Design the worm of a hand-driven valve gearbox, 200 a year. Positions are along its axis from the wheel's middle, with the input end positive.

- Wheel: 48 teeth, module 5, 150 mm between axes, one tooth per turn of the worm. Worm turning clockwise, seen from the input end: wheel turns clockwise, seen from above. The wheel lies to the left of the worm, seen from the input end.
- Wheel torque: 5,000 Nm in both directions, so 41.7 kN along the worm.
- The wheel must never drive the worm back.
- Two taper roller bearings, 40 × 80 × 19.75, with their inner rings' back faces at ±100.
- The worm goes in endways through the 80 mm bearing bores.
- A driving hub slides on from +122 to +172: bore 35 mm, 335 Nm, keyway for a 10 × 8 × 45 key.
- A bush of 12 × 14 × 12 in the input end supports the next shaft.
- EP grease; used by hand, rarely.

One tooth per turn means a single start with a lead of 15.7 mm. On a 60 mm pitch diameter the lead angle is 4.76°, below the friction angle of 6.1° at a friction of 0.10, so the wheel cannot drive back. The thread is right-handed for the asked direction.

The tips are 70 mm across and pass the 80 mm bores. The root is 48.5 mm, and the 48 mm core beyond the thread forms the shoulders at ±100 that take the 41.7 kN. The thread is 100 mm long and ramps down over 8 mm at each end, so that the cutter runs out freely.

I use C45: turned, screw-cut, and induction hardened on the thread only, which leaves the core tough. The seats are ground, 40.02 mm for a tight inner ring and 34.96 mm for the sliding hub. The keyway is 5 mm deep with round ends. A 14 mm bore, 14 deep, in the end takes the bush.

CAD program (CadQuery, mm):

```python
"""Worm shaft."""

import math
import cadquery as cq

AJAR = 7
FLANK_SLOPE = math.tan(math.radians(20))  # of the thread's flanks
WORM_M = 5
WHEEL_Z = 48
WORM_D = 60
WORM_L = 100
WORM_PLAY = 0.4
LEAD = math.pi * WORM_M
WHEEL_R = WORM_M * WHEEL_Z / 2
WORM_TIP = WORM_D / 2 + WORM_M
WORM_ROOT = WORM_D / 2 - 1.15 * WORM_M
GROOVE_AT = (LEAD / 4 - math.radians(AJAR) * WHEEL_R) % LEAD
WORM_CORE, WORM_RAMP, SHOULDER, JOURNAL_TIGHT = 48, 8, 100, 0.02
BEARING_D = 40
BEARING_T = 19.75
SPIGOT_END = SHOULDER + BEARING_T
NOSE_D, NOSE_PLAY, NOSE_AT, NOSE_END = 35, 0.04, 122, 172  # the driving hub slides on
NOSE_KEY = (45, 10, 8)
NOSE_KEY_DEEP = 5
NOSE_KEY_AT = 146.5
PILOT_SEAT = 14
PILOT_DEEP = 14


def turned(*points):
    """A solid of revolution about z, from (diameter, z) corners."""
    profile = cq.Workplane("XZ").polyline([(d / 2, z) for d, z in points]).close()
    return profile.revolve(360, (0, 0, 0), (0, 1, 0))


def both_sides(*half):
    return [*half, *[(u, -v) for u, v in half[::-1] if v]]


def key_seat(d, deep, z):
    """The floor of a keyway in a shaft along z."""
    return cq.Plane(origin=(d / 2 - deep, 0, z), xDir=(0, 0, 1), normal=(1, 0, 0))


NOSE_KEY_SEAT = key_seat(NOSE_D, NOSE_KEY_DEEP, NOSE_KEY_AT)


def worm_gap(r):
    """Half the width of the worm's groove at radius r."""
    return (LEAD / 2 + WORM_PLAY) / 2 + (r - WORM_D / 2) * FLANK_SLOPE


tip, root = WORM_TIP, WORM_ROOT
journal, nose, end = BEARING_D + JOURNAL_TIGHT, NOSE_D - NOSE_PLAY, -SPIGOT_END
turn = (
    cq.Workplane("XZ")
    .polyline(both_sides((tip + 1, worm_gap(tip + 1)), (root, worm_gap(root))))
    .close()
    .sweep(cq.Wire.makeHelix(LEAD, LEAD, WORM_D / 2), isFrenet=True)
)
worm = turned(
    (0, end), (journal - 2, end), (journal, end + 1), (journal, -SHOULDER),
    (WORM_CORE, -SHOULDER), (WORM_CORE, -WORM_L / 2 - WORM_RAMP),
    (2 * tip, -WORM_L / 2), (2 * tip, WORM_L / 2),
    (WORM_CORE, WORM_L / 2 + WORM_RAMP), (WORM_CORE, SHOULDER),
    (journal, SHOULDER), (journal, NOSE_AT), (nose, NOSE_AT),
    (nose, NOSE_END - 1), (nose - 2, NOSE_END), (0, NOSE_END),
)
for k in range(-5, 5):
    worm = worm.cut(turn.translate((0, 0, GROOVE_AT + k * LEAD)))
worm = worm.faces(">Z").workplane().hole(PILOT_SEAT, PILOT_DEEP)
worm = worm.cut(cq.Workplane(NOSE_KEY_SEAT).slot2D(*NOSE_KEY[:2]).extrude(NOSE_KEY_DEEP + 1))

result = worm
```
